The piston rod of a 32 mm air cylinder with 50 mm stroke. Its far end is fixed to a plate, and the barrel travels over it. Datum: the piston's shoulder, on which the rod bears.

- Piston side: counterbore 8.4 mm wide and 2.4 mm deep, then M8 thread to 11.7 mm depth, with 1.4 mm free beyond. Air must not leak through this joint.
- Guide: a 12 mm polymer bush and a rubber lip seal slide along the rod at 300 mm/s. With the cylinder drawn in hard against its bumper, the seal stops 4.7 mm short of the rod's end at the plate.
- Plate side: the seat's floor lies 67.3 mm from the shoulder. Its pocket is 10.05 x 12 mm, 2.5 mm at the corners, 1.5 mm deep. An M8 screw reaches 11.5 mm into the rod at 8 N·m, and the rod may not turn meanwhile.
- Loads: 480 N push, 415 N pull.
- Moving mass should be low.
- Yearly need: 300.

A lip seal wears on anything rough or soft, so the rod is C45 bright bar, turned, ground to 11.95 mm, chromed and polished to Ra 0.2.

The piston end is an M8 stud, 12 mm long. Its relief neck, 6 mm in diameter and 2.15 mm wide, doubles as the seat of a 6 x 1.5 mm O-ring, which seals inside the counterbore. The neck is the weakest section: 415 N on 28 mm² is 15 MPa. Tightening to 8 N·m adds about 5 kN, or 177 MPa, and about half of that torque twists the neck, which gives 94 MPa of shear. Together they come to about 250 MPa, which C45 carries, as it yields at 340 MPa or more.

The other end has two flats 10 mm apart and 4.5 mm long, which keeps them 0.2 mm clear of the seal. Their first 1.5 mm fit the plate's pocket, so the rod cannot turn with its screw. The M8 thread is 14.5 mm deep for the screw's 11.5 mm. Its 6.8 mm drill runs on to 7 mm from the shoulder, which saves weight. The remaining tube of 76 mm² sees only 6 MPa at full thrust.

CAD program (build123d, mm):

```python
"""Long rod."""

from build123d import *

TAP_DRILL = {3: 2.5, 4: 3.3, 5: 4.2, 6: 5, 8: 6.8}
DRILL_POINT = 0.3  # of the diameter, at 118 degrees
BREAK = 0.3  # broken edges and small lead-ins
STROKE_1, STROKE_2 = 20, 50
SHORT_BARREL = 48
LONG_BARREL = SHORT_BARREL + STROKE_2 - STROKE_1
FLOOR = 5.5
PISTON_FACE = 3.2
PISTON_BACK = -10.5
BUMPER_SEAT = 1
BUMPER_T = 2
SHOULDER = PISTON_FACE - BUMPER_SEAT  # where the rod bears
PISTON_HOME = FLOOR + BUMPER_T - BUMPER_SEAT - PISTON_BACK  # from the barrel's blind end
ROD_D, ROD_PLAY, ROD_THREAD = 12, 0.05, 8
ROD_OUT = 8.5  # stands out of the barrel when drawn in
ROD_STUD, ROD_NECK_D, ROD_NECK_W = 12, 6, 2.15  # the thread's relief holds an O-ring
ROD_STUD_LEAD, ROD_TAP = 1, 14.5
ROD_SOLID = 7  # the tap drill runs on to this far from the shoulder, which saves weight
ROD_FLATS, ROD_FLATS_L = 10, 4.5
SHORT_ROD, LONG_ROD = (barrel + ROD_OUT - PISTON_HOME - SHOULDER for barrel in (SHORT_BARREL, LONG_BARREL))
HIGH = (Align.CENTER, Align.CENTER, Align.MAX)


def turned(contour):
    """The half section of a turned piece, from (diameter, z), ready to revolve about z."""
    with BuildSketch(Plane.XZ) as sketch:
        Polygon(*[(d / 2, z) for d, z in contour], align=None)
    return sketch.sketch


def ring(inner, outer, z0, z1):
    """The half section of a ring or a groove."""
    return turned([(inner, z0), (outer, z0), (outer, z1), (inner, z1)])


def tapped(size, thread, depth):
    """The half section of a blind tapped hole, which goes down from z = 0 and ends in the drill's point."""
    core = TAP_DRILL[size]
    return [(0, 0), (size, 0), (size, -thread), (core, -thread), (core, -depth), (0, -depth - DRILL_POINT * core)]


def hole(contour):
    """The room that such a hole takes."""
    with BuildPart() as room:
        revolve(turned(contour), Axis.Z)
    return room.part


def top(z, points=((0, 0),)):
    """Places for holes in a face at z that looks up."""
    return [Location((x, y, z)) for x, y in points]


length = LONG_ROD

d = ROD_D - ROD_PLAY
with BuildPart() as part:
    revolve(turned([(0, -ROD_STUD), (ROD_THREAD - 2 * ROD_STUD_LEAD, -ROD_STUD), (ROD_THREAD, ROD_STUD_LEAD - ROD_STUD), (ROD_THREAD, 0),
                    (d, 0), (d, length - BREAK), (d - 2 * BREAK, length), (0, length)]), Axis.Z)
    revolve(ring(ROD_NECK_D, ROD_D, -ROD_NECK_W, 0), Axis.Z, mode=Mode.SUBTRACT)
    with Locations(*top(length)):
        add(hole(tapped(ROD_THREAD, ROD_TAP, length - ROD_SOLID)), mode=Mode.SUBTRACT)
        with GridLocations(ROD_FLATS + ROD_D, 0, 2, 1):
            Box(ROD_D, ROD_D, ROD_FLATS_L, align=HIGH, mode=Mode.SUBTRACT)

result = part.part
```
